- Closes a motor can and carries the rear bearing.
- Datum: the can's shoulder, depths rearward; angles counter-clockwise from the shaft end.
- Can: seat 40.6 mm wide, 1.3 mm deep, press fit; rim staked over the flange.
- Winding and its wires end at 2.7 mm, except at the terminals. Besides terminals and post, its insulator reaches R18.3 down to 0.2 mm, and R18.0 beyond that.
- Bearing: 13 x 4 mm, from 3.1 to 7.1 mm, must slide; a 0.7 mm spring behind it pushes 12 N. Radial load 15 N. A 5 mm shaft passes through.
- Plastic holder: lies at 4.1 mm, its rim, R19.3 inside, rising to 1.6 mm; 14.8 mm bore round the bearing's cup; recesses 2.9 mm wide and 0.45 mm deep at the screws; 2 mm dowel at R16, 307°.
- Three M2 screws at R15.5, at 72, 215 and 325°, tips at 3.1 mm.
- Keep open: sensor seats 5.8 mm wide, R8.5 to R13.9, at 12, 52 and 92°; 2.3 mm terminal bosses at R18.2, at 107, 147 and 187°.
- Clocking post: 1.5 mm wide, R18.1, 347°.
- 500,000 a year.

The bearing has to sit true to the can, yet most of this part is only a lid. So it is a pan drawn from 1 mm DX51D, with flange and bearing seat turned in one chucking.

The flange is 40.67 mm across, 0.07 mm over its seat, and 0.85 mm thick after turning. The floor lies from 3.1 to 4.1 mm, clear of the winding. The wall, R18.2 to R19.2, leaves 0.2 mm to the insulator and 0.1 mm to the holder's rim. A cup drawn out of it is 4.7 mm deep, for bearing and spring. Its 13.015 mm bore lets the outer ring slide, and the 8.6 mm hole passes the shaft.

One millimetre of sheet is thin for M2. Collars 0.4 mm high make it 1.4 mm, or 3.5 pitches.

Three windows leave 0.15 mm round the sensor seats. Notches 6 mm wide, open to the rim, clear the live terminals. A 1.6 mm notch fits over the post and sets the angle, and a 2.1 mm hole takes the dowel.

CAD program (CadQuery, mm):

```python
"""End shield. z = 0 is the back of its floor, 4.1 mm behind the can's shoulder, and z runs toward the shaft end.

FACE_Z, BOARD_Z and SHIELD_Z are heights in the whole motor.
"""

from math import cos, radians, sin, tan
import cadquery as cq

FACE_Z = 34  # mounting face
PATTERN_TURN = -3  # degrees, the can's mounting threads against the connector's hood on the motor's side
HOOD_AT = 270
PRESS = 0.07  # on the diameter, stack and end shield in the can
KEY_PLAY = 0.05  # a side, at keys, dowels and pilots
LEAD_IN = 0.3
ROOT_R = 0.4  # corners of the plastic sensor seats and of their windows
REAR_BEARING = (5, 13, 4, 6.6, 7.6, 11.2)  # 695ZZ
WAVE_H = 0.7
CAN_D = 41.9
CAN_H = 14.7
DRAW_R = 0.3
SEAT_STOCK, SEAT_R = 0.15, 0.1  # the seats are bored in one chucking instead of sized in the die
MOUNT_ANGLES = [HOOD_AT + PATTERN_TURN + a for a in (-60, 0, 60, 180)]
SHIELD_SEAT_D = 40.6
SHIELD_SEAT_DEPTH = 1.3
SEAT_LEAD_ANGLE = 20
SLOTS = 9
PITCH = 360 / SLOTS
FIRST_TOOTH = (MOUNT_ANGLES[0] + PITCH / 2) % PITCH  # three of the can's four mounting threads lie over gaps between coils
TOOTH_ANGLES = [FIRST_TOOTH + k * PITCH for k in range(SLOTS)]
PIN_ANGLES = TOOTH_ANGLES[2:5]
POST_AT = TOOTH_ANGLES[8]
POST = (1.8, 1.5)
BOARD_Z = 13.5
SCREW_R, SCREW_ANGLES = 15.5, (72, 215, 325)
SCREW_D = 2
SCREW_L = 4
DOWEL_AT, DOWEL_R, DOWEL_D = 307, 16, 2  # on the holder; it clocks the holder on the end shield and the board on the holder
SHEET = 1
SHIELD_Z = BOARD_Z + SCREW_L - SHEET
SHIELD_H = FACE_Z - CAN_H + SHIELD_SEAT_DEPTH - SHIELD_Z  # the flange stays 0.4 clear of the stack
SHIELD_D, SHIELD_WALL_R, FLANGE_T = SHIELD_SEAT_D + PRESS, 19.2, SHEET - SEAT_STOCK
CUP_SLIP, CUP_HOLE = 0.015, 8.6  # G7: the outer ring slides under the wave washer's push
CUP_DEPTH = REAR_BEARING[2] + WAVE_H
CUP_D = REAR_BEARING[1] + 2 * (SHEET - SEAT_STOCK)
NUT_D, NUT_H = 2.7, 0.4  # the screws run in collars, extruded from the metal of their own holes
PIN_NOTCH, POST_NOTCH, NOTCH_CORNER = (15.8, 6), (16.6, POST[1] + 2 * KEY_PLAY), 0.5  # inner radius, width
HALL_SHIFT = 5  # from the slot's middle: a delta winding is switched 30 electrical degrees from there
HALL_ANGLES = [a - PITCH / 2 + HALL_SHIFT for a in TOOTH_ANGLES[:3]]
HALL_BODY = (3.15, 4, 1.5)  # flat TO-92, leads formed square in a die
TOWER_X = (8.5, 10.4, 13.9)
TOWER_WALL = 0.85
TOWER_PLAY = 0.15


def polar(r, angle):
    return r * cos(radians(angle)), r * sin(radians(angle))


def ring_of(r, angles, z=0):
    """Places on a circle, each with its x pointing outward."""
    return [cq.Location((*polar(r, a), z), (0, 0, a)) for a in angles]


def lean(height, angle):
    return height * tan(radians(angle))


def outline(points):
    """A polygon; a third number rounds that corner."""
    sketch = cq.Sketch().face(cq.Wire.makePolygon([cq.Vector(p[0], p[1], 0) for p in points], close=True))
    for x, y, radius in (p for p in points if len(p) == 3):
        sketch = sketch.vertices(cq.selectors.NearestToPointSelector((x, y, 0))).fillet(radius).reset()
    return sketch


def turned(points):
    """An outline of (radius, z) points, revolved about z."""
    return cq.Workplane("XZ").placeSketch(outline(points)).revolve(360, (0, 0), (0, 1))


def punch(sketch, places):
    """A cutter through the pan, from the back of its floor up, at each of the places."""
    return cq.Workplane("XY").placeSketch(*[sketch.moved(place) for place in places]).extrude(SHIELD_H)


def radial_slots(angles, inner, width, corner, outer=CAN_D / 2 + 1):
    """Slots from a radius outward."""
    slot = cq.Sketch().rect(outer - inner, width).vertices().fillet(corner).reset()
    return punch(slot, ring_of((inner + outer) / 2, angles))


def drawn_shield(rim=SHIELD_D / 2 + SEAT_STOCK):
    """The flanged pan as it leaves the die, with the bearing cup drawn out of its floor."""
    wall, flange, cup, floor, outer = SHIELD_WALL_R, SHIELD_H - FLANGE_T, CUP_D / 2, SHEET - CUP_DEPTH + SEAT_STOCK, DRAW_R + SHEET
    return turned([
        (0, floor - SHEET), (cup, floor - SHEET, outer), (cup, 0, DRAW_R), (wall, 0, outer), (wall, flange, DRAW_R), (rim, flange),
        (rim, flange + SHEET), (wall - SHEET, flange + SHEET, outer), (wall - SHEET, SHEET, DRAW_R),
        (cup - SHEET, SHEET, outer), (cup - SHEET, floor, DRAW_R), (0, floor)])


def tower_points(play=0):
    """The plan of a Hall sensor's seat about the x axis, so much larger all round."""
    (nose, walls, back), narrow, wide = TOWER_X, HALL_BODY[1] / 2, HALL_BODY[1] / 2 + KEY_PLAY + TOWER_WALL
    side = [(nose - play, narrow + play, ROOT_R), (walls - play, wide + play), (back + play, wide + play, ROOT_R)]
    return [(x, -y, *r) for x, y, *r in side] + side[::-1]


rim, seat, floor = SHIELD_D / 2, (REAR_BEARING[1] + CUP_SLIP) / 2, SHEET - CUP_DEPTH
screws = [polar(SCREW_R, a) for a in SCREW_ANGLES]
shield = (
    drawn_shield()
    .cut(turned([(0, SHEET), (0, floor), (seat, floor, SEAT_R), (seat, SHEET)]))
    .cut(turned([
        (rim, 0), (rim + SHEET, 0), (rim + SHEET, SHIELD_H + SHEET), (0, SHIELD_H + SHEET), (0, SHIELD_H),
        (rim - lean(LEAD_IN, SEAT_LEAD_ANGLE), SHIELD_H), (rim, SHIELD_H - LEAD_IN)]))
    .cut(cq.Workplane("XY", origin=(0, 0, floor - 2 * SHEET)).circle(CUP_HOLE / 2).extrude(CUP_DEPTH + 2 * SHEET))
    .cut(punch(outline(tower_points(TOWER_PLAY)), ring_of(0, HALL_ANGLES)))
    .cut(radial_slots(PIN_ANGLES, *PIN_NOTCH, NOTCH_CORNER))
    .cut(radial_slots([POST_AT], *POST_NOTCH, NOTCH_CORNER))
    .cut(cq.Workplane("XY").center(*polar(DOWEL_R, DOWEL_AT)).circle(DOWEL_D / 2 + KEY_PLAY).extrude(SHIELD_H))
    .union(cq.Workplane("XY", origin=(0, 0, -NUT_H)).pushPoints(screws).circle(NUT_D / 2).extrude(NUT_H))
    .cut(cq.Workplane("XY", origin=(0, 0, -SHEET)).pushPoints(screws).circle(SCREW_D / 2).extrude(SHIELD_H + SHEET))
)

result = shield
```
